To spray, a can is pushed forward and its valve stem meets a fixed connector in the holder's cap. 250 of these connectors are needed each year.

Datum in mm: the end of the can's stem at first touch, z forward.
- Stem: ⌀4. It stands 8.9 out of the valve cup, and 6.9 when the valve is open.
- Cap: a bush with ⌀8.3 bore from z 2 to z 22, with a 0.5 × 45° lead-in at its rear end. Its rear face, ⌀14, takes the push, up to 57 N.
- Check valve to be housed: a press-in cartridge, ⌀4 × 8.
- Hose fitting at the front: M5, stud 4 long, body ⌀9.5.
- Rust inhibitor or sealer at 6 bar. No leak at the stem.
- The cap comes off with each can change, and the connector must stay in it.
- Outdoors, -20 to 50 °C.

Everything lies on one axis, so this is a lathe part, in 6061 aluminium.

The rear socket is 5.5 mm deep, which keeps it 1.4 mm off the valve cup when the valve is open. Its 4.1 mm bore guides the stem, and a groove of 5.7 mm holds a 4 × 1 mm O-ring squeezed by 15%. That seals 6 bar and still slips on and off by hand. The stem's end stands on a step, where the bore narrows to 2 mm.

A 14 mm flange, 2 mm thick, rests on the bush. Between the bush's lead-in, ⌀9.3, and the flange's chamfer, ⌀13.4, they touch on 73 mm². 57 N on that is 0.8 MPa, which a plastic cap can bear.

The 8 mm shank runs through the bush and ends 0.3 mm beyond it. The screwed-in fitting thus keeps the connector in the cap without clamping it. The check valve is pressed in behind the M5 thread, and the fitting's stud shuts it in.

The model, in build123d:

```python
"""Actuator. Slips over the 4 mm stem of an aerosol valve and seals on it with an O-ring. Its flange and its fitting keep it in the cap, and the fitting shuts the check valve in.
z runs forward as in the brief, but the brief's datum, the stem's end, lies at z = 134 here."""

from build123d import *

BUSH_END = 156
STEM_D = 4
STEM_END = 134
SHANK_D = 8
SHANK_END = BUSH_END + 0.3
SHANK_THREAD = 5.5
STEM_SOCKET = 5.5
GROOVE_D = 5.7
GROOVE_Z = (STEM_END - 3.7, STEM_END - 2.3)
CHECK_VALVE = (4, 8)
CHECK_TOP = SHANK_END - SHANK_THREAD + 1.2
CORE = {2: 1.6, 2.5: 2.05, 3: 2.5, 4: 3.3, 5: 4.2, 6: 5, 8: 6.8}     # tap drills


def steps(start, *rows, inside=False, edge=0.3):
    """The (diameter, z) outline of a turned face from rows of (diameter, z where it ends), with its outer corners chamfered."""
    out, back = [], 2 * edge * (1 if inside else -1)
    for k, (d, end) in enumerate(rows):
        proud = [not 0 <= n < len(rows) or (rows[n][0] - d) * back > 4 * edge * edge for n in (k - 1, k + 1)]
        out += [(d + back, start), (d, start + edge)] if proud[0] else [(d, start)]
        out += [(d, end - edge), (d + back, end)] if proud[1] else [(d, end)]
        start = end
    return out


def outline(points, plane=Plane.XY):
    return plane * Face(Wire.make_polygon([Vector(*p) for p in points]))


def half_section(outside, inside=None, axis="Z"):
    inside = inside or [(0, outside[0][1]), (0, outside[-1][1])]
    points = outside + inside[::-1]
    return outline([(d / 2, z) for d, z in points], Plane.XZ) if axis == "Z" else outline([(u, d / 2) for d, u in points])


STEM_MOUTH, STEM_SEAT_D = STEM_END - STEM_SOCKET, STEM_D + 0.1
ACTUATOR_OUTSIDE = steps(STEM_MOUTH, (9, STEM_END), (14, STEM_END + 2), (SHANK_D, SHANK_END))
ACTUATOR_INSIDE = [(STEM_SEAT_D + 1.6, STEM_MOUTH), (STEM_SEAT_D, STEM_MOUTH + 0.8), (STEM_SEAT_D, GROOVE_Z[0]), (GROOVE_D, GROOVE_Z[0]), (GROOVE_D, GROOVE_Z[1]), (STEM_SEAT_D, GROOVE_Z[1]), (STEM_SEAT_D, STEM_END),
                   (2, STEM_END), (2, CHECK_TOP - CHECK_VALVE[1]), (CHECK_VALVE[0], CHECK_TOP - CHECK_VALVE[1]), (CHECK_VALVE[0], SHANK_END - SHANK_THREAD - 2.1), (CORE[5], SHANK_END - SHANK_THREAD - 2.1),
                   (CORE[5], SHANK_END - SHANK_THREAD), (5, SHANK_END - SHANK_THREAD), (5, SHANK_END)]

with BuildPart() as p:
    revolve(half_section(ACTUATOR_OUTSIDE, ACTUATOR_INSIDE), Axis.Z)

result = p.part
```
